- Yearly need: 1,500, one per shaft coupling.
- The part closes a split clamp and presses a plain 18 h6 shaft into the hub's half bore.
- Datum: the shaft axis at the hub's outer end face.
- The shaft reaches 13 mm inward. The hub's closed neck starts at 14 mm.
- The hub's half is 51 mm across, with an 18 H7 bore. Its flat face lies 2.25 mm beyond the axis, and the two halves must never touch when clamped.
- Two ISO 4762 M6 x 20 screws cross the split, 19 mm either side of the axis and 6.5 mm inward. Their heads seat 8 mm beyond the axis, on the hub's side.
- Each screw pulls with 12 kN. The grip carries 30 Nm both ways.
- It turns at 3,000 rpm in coolant mist, at up to 120 °C.

The cap's bore must form one cylinder with the hub's, so both are turned, bored and drilled as one 304 stainless blank and then sawn apart. A cap made alone would have to be bolted on and bored again. The cap therefore stays with its own hub, and a witness dot on its side shows which way round it goes.

It is 13 mm long, which leaves a 1 mm saw cut in front of the neck. Its flat lies 2.25 mm from the axis, so 4.5 mm stays open and the shaft takes the full 24 kN.

The M6 threads go right through, which makes them easy to tap. The screws reach 12 mm past the axis, so 9.75 mm is engaged, 1.6 diameters, and the tips stay inside the rim.

As a plain beam the crown would see 12,000 x 15 / 590 = 305 MPa, above annealed yield, so a repeated tightening test must show that it settles.

The model, in build123d:

```python
"""Cap 18."""

from build123d import *

LOWER_BORE = 18  # ISO 286 H7, for a plain h6 shaft
CLAMP_D = 51
CLAMP_L = 13
RIM_CHAMFER = 1
BORE_CHAMFER = 0.3
SPLIT_W = 4.5  # stays open when the shaft is clamped
CAP_GAP = 1  # the saw cut that frees the cap from the neck
NECK_D = 45  # at this size the cut under the cap balances screws and seats to 4 g mm a hub
NECK_L = 3
COLLAR_T = 1.5
COLLAR_CHAMFER = 0.3
RELIEF = 1.5  # the closed ring is this much wider than the shaft
DOT_DEPTH, DOT_Y = 0.5, 4  # witness dots: the cap goes back the way it was sawn off
# The hub's spigot: the cuff, the plain end of a metal bellows, is rolled into its groove and welded
LEAD_L, LEAD_STEP = 0.5, 0.2  # lead-in
BAND_L = 0.8  # at the full diameter, under the bellows' end root
RAMP_L, GROOVE_DEPTH = 0.7, 0.3
LAND_L = 2  # bare groove beside the cuff: room for the weld, and for a cuff that rolls out longer
BELLOWS_ID = 38
CUFF_L = 3  # keeps the weld out of the bellows' bending wall
SCREW_D = 6
CLEARANCE_D = 6.4  # ISO 273 fine
FILLET_D = 6.9  # countersink that clears the fillet under the head, ISO 4762 da 6.8
COUNTERBORE_D = 10.5  # close round the head: the walls beside it carry the preload
SCREW_X = 19
HEAD_SEAT_Y = 8  # from the axis
SPIGOT_D = BELLOWS_ID
BAND_END = LEAD_L + BAND_L  # from the spigot's face
NECK_END = CLAMP_L + NECK_L
COLLAR_END = NECK_END + COLLAR_T
SEAM_Z = COLLAR_END + LAND_L  # end face to the cuff's edge
HUB_L = SEAM_Z + CUFF_L
SPLIT_DEPTH = CLAMP_L + CAP_GAP
DOT_X = ((CLAMP_D / 2) ** 2 - DOT_Y ** 2) ** 0.5 - DOT_DEPTH
SCREW_PLACES = [(x, -CLAMP_L / 2) for x in (-SCREW_X, SCREW_X)]  # x, z
UP = (Align.CENTER, Align.CENTER, Align.MIN)
DOWN = (Align.CENTER, Align.CENTER, Align.MAX)


def sawn_blank(bore):
    """Hub and cap are turned, bored and drilled as one piece, then sawn apart. Gives cap and hub."""
    with BuildPart() as blank:
        # Clamp, neck and collar
        Cylinder(CLAMP_D / 2, CLAMP_L, align=DOWN)
        chamfer(blank.edges().filter_by(GeomType.CIRCLE), RIM_CHAMFER)
        Cylinder(NECK_D / 2, NECK_END, align=DOWN)
        with Locations((0, 0, -NECK_END)):
            Cylinder(CLAMP_D / 2, COLLAR_T, align=DOWN)
        chamfer(blank.edges().sort_by(Axis.Z)[0], COLLAR_CHAMFER)
        # Spigot, with the groove that the cuff is rolled into
        band, floor, length = SPIGOT_D / 2, SPIGOT_D / 2 - GROOVE_DEPTH, HUB_L - COLLAR_END
        with BuildSketch(Plane.XZ), Locations((0, -HUB_L)):
            Polygon((0, 0), (band - LEAD_STEP, 0), (band, LEAD_L), (band, BAND_END), (floor, BAND_END + RAMP_L),
                    (floor, length), (0, length), align=None)
        revolve(axis=Axis.Z)
        # Shaft bore, relieved behind the clamp
        CounterSinkHole(bore / 2, bore / 2 + BORE_CHAMFER, counter_sink_angle=90)
        with Locations((0, 0, -SPLIT_DEPTH)):
            Cylinder((bore + RELIEF) / 2, HUB_L, align=DOWN, mode=Mode.SUBTRACT)
            Cone((bore + RELIEF) / 2, bore / 2, RELIEF / 2, align=UP, mode=Mode.SUBTRACT)
        # Screw seats in the fixed half
        with Locations(Plane.XZ.offset(HEAD_SEAT_Y)), Locations(*SCREW_PLACES):
            Cylinder(COUNTERBORE_D / 2, CLAMP_D / 2, align=UP, mode=Mode.SUBTRACT)
            CounterSinkHole(CLEARANCE_D / 2, FILLET_D / 2, HEAD_SEAT_Y, counter_sink_angle=90)
            Hole(SCREW_D / 2)  # ISO 261 M6, tapped through the cap
        with Locations(Plane.YZ.offset(DOT_X)), Locations((-DOT_Y, -CLAMP_L / 2), (DOT_Y, -CLAMP_L / 2)):
            Cone(0, 2 * DOT_DEPTH, 2 * DOT_DEPTH, align=UP, mode=Mode.SUBTRACT)
        # The split, and the cross cut under the cap
        Box(CLAMP_D, SPLIT_W, SPLIT_DEPTH, align=DOWN, mode=Mode.SUBTRACT)
        with Locations((0, CLAMP_D / 2, -CLAMP_L)):
            Box(CLAMP_D, CLAMP_D, CAP_GAP, align=DOWN, mode=Mode.SUBTRACT)
    return blank.solids().sort_by(SortBy.VOLUME)


bore = LOWER_BORE

result = sawn_blank(bore)[0]
```
